This part joins a KF25 vacuum port to a plain tube, 19.05 mm outside and 15.75 mm bore, or 19.0 mm in glass; 2,000 a year, for 1.3e-8 mbar, 200 °C bakes and ultrasonic washing. From the sealing face at 0, its ISO 2861 flange is 40.0 mm across with a 3.0 mm rim, 15° back and a 26.2 x 2.5 mm recess; the clamp needs a neck under 28 mm; the far end lies at 33.5 mm. There an M28 x 1 nut, threaded from 22 to 32.5 mm, pulls with up to 690 N on a ring that stops on the end face; its 22.5 mm nose reaches 31.3 mm, with a 30° bevel from 22 mm diameter, to squeeze an 18.77 x 1.78 mm O-ring by 22 to 30%. The tube pushes inward with 29 N and needs 23 mm of guidance up to 37.5 mm.

The O-ring's floor decides the seal, so I place it first. At 30.3 mm, 1.0 mm below the ring's nose, the space between floor, tube and bevel takes a 1.355 mm circle: 24% squeeze. The seat is 22.6 mm across, which centres the O-ring within 0.14 mm and backs it. A 30° lead at its mouth guides the rubber in.

The tube bore is 19.3 mm and ends in a shoulder at 10 mm, which gives 27 mm of guidance and takes the 29 N. The 16 mm passage behind it is wider than the tube's bore.

The neck is 23 mm across, leaving a 1.85 mm wall. A 45° cone joins it to the threaded head and gives the thread room to run out.

It is turned in one piece from 304 bar, which needs no weld and suits vacuum and washing. Bore, seat and thread are cut in one chucking to share an axis.

The model, in FreeCAD:

```python
"""Body. The flange's sealing face is at z = 0."""

import FreeCAD as App
import Part
from FreeCAD import Vector
from math import radians, tan

EDGE, CORNER_R = 0.15, 0.4  # broken edges, and the radius at turned shoulders
FLANGE_D, RIM_T, BACK_ANGLE = 40, 3, 15
RECESS_D, RECESS_DEPTH = 26.2, 2.5  # takes the centring ring
BORE_D = 19.3
THREAD_D = 28
NECK_D = 23
BODY_L = 33.5  # ends under the nut
HEAD_L, THREAD_CHAMFER = 9.5, 0.7  # threaded head, with a 45 degree cone down to the neck
SEAT_D, SEAT_DEPTH = 22.6, 3.2  # its wall centres the O-ring and backs it against the tube
LEAD_L, LEAD_ANGLE = 0.6, 30  # leads the O-ring into the seat
PASSAGE_D, STOP_Z = 16, 10  # shoulder that keeps the tube from being sucked in
SEAT_Z = BODY_L - SEAT_DEPTH
HEAD_Z = BODY_L - HEAD_L
NECK_FROM = RIM_T + (FLANGE_D - NECK_D) / 2 * tan(radians(BACK_ANGLE))
NECK_TO = HEAD_Z - (THREAD_D - NECK_D) / 2
LEAD_D = SEAT_D + 2 * LEAD_L * tan(radians(LEAD_ANGLE))


def circles(piece, *places):
    """The piece's round edges at these (diameter, height) places."""
    return [edge for edge in piece.Edges if isinstance(edge.Curve, Part.Circle) for d, z in places
            if abs(2 * edge.Curve.Radius - d) + abs(edge.Curve.Center.z - z) < 0.01]


outside = [(FLANGE_D, 0), (FLANGE_D, RIM_T), (NECK_D, NECK_FROM),
           (NECK_D, NECK_TO), (THREAD_D, HEAD_Z), (THREAD_D, BODY_L)]
inside = [(LEAD_D, BODY_L), (SEAT_D, BODY_L - LEAD_L), (SEAT_D, SEAT_Z), (BORE_D, SEAT_Z),
          (BORE_D, STOP_Z), (PASSAGE_D, STOP_Z), (PASSAGE_D, RECESS_DEPTH),
          (RECESS_D, RECESS_DEPTH), (RECESS_D, 0)]
points = [Vector(d / 2, 0, z) for d, z in outside + inside]
profile = Part.Face(Part.makePolygon(points + points[:1]))
body = profile.revolve(Vector(0, 0, 0), Vector(0, 0, 1), 360)

body = body.makeFillet(CORNER_R, circles(body, (NECK_D, NECK_FROM), (NECK_D, NECK_TO)))
body = body.makeChamfer(THREAD_CHAMFER, circles(body, (THREAD_D, BODY_L)))
body = body.makeChamfer(EDGE, circles(body, (FLANGE_D, 0), (FLANGE_D, RIM_T), (RECESS_D, 0),
                                      (PASSAGE_D, RECESS_DEPTH), (PASSAGE_D, STOP_Z), (BORE_D, SEAT_Z)))

result = body
Part.show(result)
```
